Cover the service opening in the side of a robot's cast lower arm. The cover comes off whenever the cable clip behind it is checked.

From the centre of the opening:
- opening 36 × 72 mm;
- round it, a flat milled recess of 62 × 110 mm with 11 mm corners;
- M4 threads in the recess at (±21, ±45);
- a soft foam gasket, closed to 1.3 mm, lies under the cover.

The cover carries no load but its gasket's. It swings with the arm, so it should be light and must not stand proud enough to snag. It meets water jets and dust. 300 a year are needed.

Nothing loads this cover except soft foam, so 2 mm sheet is enough. Together with the 1.3 mm gasket it stands only 3.3 mm above the recess floor, which keeps it low on the arm. Aluminium 5052 resists wash water and weighs about 35 g in this size.

The plate is 60 × 108 mm with 10 mm corners. That leaves 1 mm of play all round in the recess, so a painted plate drops in without force. Four 4.5 mm holes clear the M4 screws.

It has no bends or threads. It is laser cut, deburred and painted.

The part in OpenSCAD (millimetres):

```openscad
// Access plate. The centre of the opening is at (0, 172) and the recess floor at Z = -214.5; the outside of the arm is toward -Z.

$fn = 96;
eps = 0.01;

// Four points, du and dv to each side.
function grid(du, dv, about = [0, 0]) =
    [for (s = [[1, 1], [-1, 1], [-1, -1], [1, -1]]) about + [s.x * du, s.y * dv]];

SPONGE_GAP = 1.3;
M4_CLEAR = 4.5;
SHEET = 2;
ACCESS_AT = [0, 172];
ACCESS_FACE = -214.5;
ACCESS_SIZE = [60, 108];
ACCESS_R = 10;
ACCESS_SCREWS = grid(21, 45, ACCESS_AT);
ACCESS_SEAT = ACCESS_FACE - SPONGE_GAP - SHEET;

// A rounded rectangle.
module oblong(width, height, r, about = [0, 0]) {
    hull()
        for (p = grid(width / 2 - r, height / 2 - r, about))
            translate(p) circle(r);
}

module drill(d, start, end, places) {
    for (p = places)
        translate([p.x, p.y, start]) cylinder(d = d, h = end - start);
}

module plate() {
    difference() {
        translate([0, 0, ACCESS_SEAT])
            linear_extrude(SHEET)
                oblong(ACCESS_SIZE.x, ACCESS_SIZE.y, ACCESS_R, ACCESS_AT);
        drill(M4_CLEAR, ACCESS_SEAT - eps, ACCESS_FACE, ACCESS_SCREWS);
    }
}

plate();
```
